Between the two tanks of a floor scrubber is a belt of 2 mm aluminium sheet that houses electronics, and its top needs a flat seat, 10 mm wide or more, for the sealing tape on which the upper tank (90 kg full, resting mainly on the sides, and pulled down by two latches on each side, rated 750 N each) shuts. In mm from the drive axle, across and along with forward negative, the belt's outside has on each side these corners, each rounded to the radius in brackets: 50/-396 (80), 116/-432 (60), 134/-502 (18), 221/-477 (42), 254/-270 (20), 253/-256 (20), 270/-150 (500), 270/390 (20) and 274/404 (20), and it is open at the back, where a bulkhead faced with foam tape stands at 469 and squeezes to 2 mm. Hollow ribs in the tank's floor begin at 423, with their edges rounded from 413, camera cables need a 34 mm gap at the front centre, and hands must reach the electronics through the middle; 100 a year.

The seat has to be flat and join the aluminium belt, so it is a frame laser-cut from 4 mm 5052 sheet and welded inside the band. Its outer edge follows the band's inner face.

The inner edge leaves an opening of 488 × 762 mm. Along the sides the frame is 24 mm wide. The tank's 880 N over two sides of 762 mm is 0.58 N/mm, at 19 mm from the band: 11 N mm per mm, or 4 MPa. The 2 mm band takes the same moment, at 17 MPa. Four latches at their full 750 N would raise this to 2.5 N/mm and 48 N mm per mm: 18 MPa in the frame, but 73 MPa in the band, and welded 5052 can yield from about 65 MPa. So each latch must be set to pull 375 N at most, which leaves 45 MPa in the band.

At the back the opening ends at 396, so the tape passes ahead of the tank's ribs. The metal runs on to 467 and presses on the bulkhead's foam. That strip has no support along its rear edge; it only seals, and the tank has to span it. The 34 mm gap for the cables cuts right through the front.

The part in FreeCAD (millimetres):

```python
"""Belt rim."""

import math
import FreeCAD as App
import Part
from FreeCAD import Vector

FAR = 900  # reach of a through cut


def both_sides(half):
    """Corners of the +x half, then their mirror images."""
    return [*half, *[(-c[0], *c[1:]) for c in reversed(half) if c[0]]]


BODY_HALF, TAPER_Y, TAPER_R = 274, -150, 500
CORNER_X = 222
CORNER_Y = -468
TAPER = math.degrees(math.atan2(BODY_HALF - CORNER_X, TAPER_Y - CORNER_Y))
PANEL_SINK = 4
PANEL_YS = (-256, 390)
SCOOP = [(116, -432, 60), (50, -396, 80)]
BULKHEAD_Y = 474
BULKHEAD_T = 5
FOAM_GAP = 2
BAND_T = 2
FLOOR_T = 4
RIM_W = 30
RIM_REAR = 396


def flank(y, proud=0):
    """The x of the body's side."""
    return BODY_HALF + proud - max(TAPER_Y - y, 0) * math.tan(math.radians(TAPER))


CHEEK = [(134, -502, 18), (flank(-477), -477, 42)]
BAND_HALF = [*reversed(SCOOP), *CHEEK, *[(flank(y, -sink), y, r) for y, sink, r in (
    (PANEL_YS[0] - 14, 0, 20), (PANEL_YS[0], PANEL_SINK, 20), (TAPER_Y, PANEL_SINK, TAPER_R),
    (PANEL_YS[1], PANEL_SINK, 20), (PANEL_YS[1] + 14, 0, 20))]]
NOTCH_W = 34


def rounded_edges(corners, inset=0.0):
    """Lines and tangent arcs through corners (x, y, radius), moved to their left by inset."""
    points, stops = [Vector(c[0], c[1], 0) for c in corners], []
    for k, (p, corner) in enumerate(zip(points, corners)):
        come = (p - points[k - 1]).normalize()
        go = (points[(k + 1) % len(points)] - p).normalize()
        turn = math.atan2(come.cross(go).z, come.dot(go))
        left = Vector(0, 0, 1).cross(come + go).normalize()
        p = p + left * (inset / math.cos(turn / 2))
        radius = corner[2] - math.copysign(1, turn) * inset if len(corner) > 2 else 0
        if radius > 0:
            reach = radius * abs(math.tan(turn / 2))
            rise = math.copysign(radius / math.cos(turn / 2) - radius, turn)
            stops.append((p - come * reach, p + left * rise, p + go * reach))
        else:
            stops.append((p,))
    edges = []
    for k, stop in enumerate(stops):
        if len(stop) == 3:
            edges.append(Part.Arc(*stop).toShape())
        edges.append(Part.LineSegment(stop[-1], stops[(k + 1) % len(stops)][0]).toShape())
    return edges


def outline(corners, inset=0.0):
    """The face inside anticlockwise corners."""
    return Part.Face(Part.Wire(rounded_edges(corners, inset)))


RIM_HALF = [(flank(-370, -RIM_W), SCOOP[-1][1] + RIM_W, 20), (BODY_HALF - RIM_W, TAPER_Y, 200), (BODY_HALF - RIM_W, RIM_REAR, 20)]  # its inner edge

inset = BAND_T + 0.15
up = Vector(0, 0, FLOOR_T)
rim = outline(both_sides([*BAND_HALF, (BODY_HALF, BULKHEAD_Y - BULKHEAD_T - FOAM_GAP + inset)]), inset).extrude(up)
rim = rim.cut(outline(both_sides(RIM_HALF)).extrude(up))
rim = rim.cut(Part.makeBox(NOTCH_W, FAR, FLOOR_T, Vector(-NOTCH_W / 2, -FAR, 0)))

result = rim.removeSplitter()
Part.show(result)
```
